A robot's flipper is fixed to the end of its shaft by a cap that slides onto a hexagon and must be held against a shoulder. Design the piece between the cap and the retaining screw.

1. The cap has a round recess, 20.3 mm across and 2.5 deep. A hexagon hole, 13 mm across flats, opens in its floor.
2. The shaft ends 0.2 mm below that floor, with an M4 thread in its centre.
3. The screw is an M4 countersunk one and pulls with up to 2 kN.
4. This is the widest point of the robot and scrapes along walls, so nothing may stand out of the recess.
5. 500 a year.

I fill the recess with a turned disc, 20 mm across and 2.5 thick. It ends flush with the cap, and so does the screw, whose 90 degree countersink opens to 9 mm. The countersink is 2.25 deep and leaves a short land round the 4.5 mm hole.

The hexagon's corners reach 15.1 mm across, so the disc rests on a full ring outside them, at least 117 mm² after its edge chamfer. Under 2 kN that is no more than 17 MPa. Because the shaft stops 0.2 mm short, the disc presses on the cap and never bottoms on the shaft.

It is 7075, hard-anodised, since its outer face is the one that meets walls.

The part in CadQuery (millimetres):

```python
"""Cap washer."""

import cadquery as cq

CAP_WASHER = (20, 2.5)


def turned(outside, inside):
    """A lathe piece from its outside and its bore, both as (radius, z) with z rising."""
    return cq.Workplane("XZ").polyline([*outside, *inside[::-1]]).close().revolve(360, (0, 0), (0, 1))


def chamfered(r, z0, z1, c=0.3):
    """A diameter with both edges broken: c > 0 outside, c < 0 in a bore."""
    return [(r - c, z0), (r, z0 + abs(c)), (r, z1 - abs(c)), (r - c, z1)]


CAP_WASHER_SECTION = (chamfered(CAP_WASHER[0] / 2, 0, CAP_WASHER[1]), [(2.25, 0), (2.25, CAP_WASHER[1] - 2.25), (4.5, CAP_WASHER[1])])

result = turned(*CAP_WASHER_SECTION)
```
